One upright conductor gathers all protective earths of a 400 V floor cabinet: it carries current only in a fault, which the upstream fuses limit to 30 kA peak, and must nowhere have less section than the 150 mm² earth lead to the UPS. Heights are from the floor: it lies flat against three earthed steel carriers with M8 bolts at 320, 680 and 1380 mm, the UPS lead's M10 lug, 30 mm wide, lands at 255 mm, and a bonding lead to the frame at 900 mm on M8. The installer's two earth lugs go on M10 at 470 and 1600 mm, where only the inner face can be reached with a spanner; 500 cabinets are built a year.

Earth needs no insulators, so the bar bolts straight to the carriers through 9 mm holes. A fourth such hole takes the frame's bonding lead.

I saw it from 30 x 10 mm copper flat, drill it and tin it for lasting joints. At the largest hole, 11 mm, (30 - 11) x 10 = 190 mm² remains, which is more than the lead's 150 mm². Flat of 30 x 5 mm would leave only 95 mm².

The bar runs from 240 to 1615 mm, 1375 mm in all, so the centre of the outermost joint lies 15 mm from each end. The lower end has a second 11 mm hole, 30 mm above the first.

For the installer's earths there are two 10 mm holes for pressed M10 studs. A stud can't turn, so one spanner on the inner side makes the joint.

The part in OpenSCAD (millimetres):

```openscad
// Earth bar.

$fn = 96;

CLEAR_8 = 9;  // holes for screws
CARRIER_ZS = [1380, 680];
SHELF_CARRIER_Z = 320;
MAIN_BOND_Z = 900;  // its bolt in the earth bar
BAR_W = 30;
BAR_T = 10;
BAR_HOLE = 11;  // for M10
BAR_END = 15;
BAR_NEXT = 30;
EARTH_ZS = [240, 1615];
LOAD_EARTH_Z = 470;
EARTH_STUD = 10;
EARTH_STUD_ZS = [EARTH_ZS[1] - BAR_END, LOAD_EARTH_Z];  // for the supply's and the load's earth
eps = 0.1;

// Round holes through the bar's thickness.
module holes(ys, d) {
    for (y = ys)
        translate([0, y, -eps])
            cylinder(d = d, h = BAR_T + 2 * eps);
}

// An upright bar: y is the height, z the thickness.
module flat_bar(low, high, lug_holes, fixing_holes, stud_holes = []) {
    difference() {
        translate([-BAR_W / 2, low, 0])
            cube([BAR_W, high - low, BAR_T]);
        holes(lug_holes, BAR_HOLE);
        holes(fixing_holes, CLEAR_8);
        holes(stud_holes, EARTH_STUD);
    }
}

flat_bar(
    EARTH_ZS[0],
    EARTH_ZS[1],
    lug_holes = [EARTH_ZS[0] + BAR_END, EARTH_ZS[0] + BAR_END + BAR_NEXT],
    fixing_holes = concat(CARRIER_ZS, [SHELF_CARRIER_Z, MAIN_BOND_Z]),
    stud_holes = EARTH_STUD_ZS
);
```
